Inside the splicer's battery, six 18650 cells lie side by side in three parallel pairs. This part connects one pair in series with the next, so it joins four neighbouring cell ends. There are two in each pack, 3,000 a year.

The cells are 18.4 mm across at 18.6 mm pitch, and their ends lie in one plane. Two of the four ends are positive, with a raised button of 6.6 mm standing 1.2 mm above the can; the other two are flat. Ribs in the case leave 0.34 mm beyond the cell ends. The next cell in the row is at another voltage and must not be touched.

The pack gives 5 A at most, shared between the two cells of a pair. A thin sensing lead will be soldered on between two cells. The pack is closed for life and gets knocked about, at -10 to 50 °C.

The joint has to carry 5 A, stay sound in a pack that nobody can open, and fit in 0.34 mm. Nickel is the usual choice for cells: it spot-welds to their steel ends, where copper would carry the welding heat away, and it takes solder for the sensing lead. Laser cutting from sheet needs no tool for 3,000 a year.

At 0.3 mm thick the strip passes the ribs; 0.4 mm would not. It is 8 mm wide, so it covers the whole 6.6 mm button. The section of 2.4 mm² is ample: one pitch has 0.096 x 18.6 / 2.4 = 0.74 milliohm, which loses under 4 mV at 5 A.

The cell ends are level, so the strip stays flat, and the buttons hold it 1.2 mm clear of the rims round them. It ends 4 mm past the axis of the last cell, which leaves 5.4 mm to the next one. Its corners are rounded by 1 mm.

The part in CadQuery (millimetres):

```python
"""Bridge strip."""

import cadquery as cq

CELL_PITCH = 18.6
STRIP_T = 0.3


def cell_strip(cells):
    return (
        cq.Workplane("XY")
        .rect(CELL_PITCH * (cells - 1) + 8, 8)
        .extrude(STRIP_T)
        .edges("|Z")
        .fillet(1)
    )


result = cell_strip(4)
```
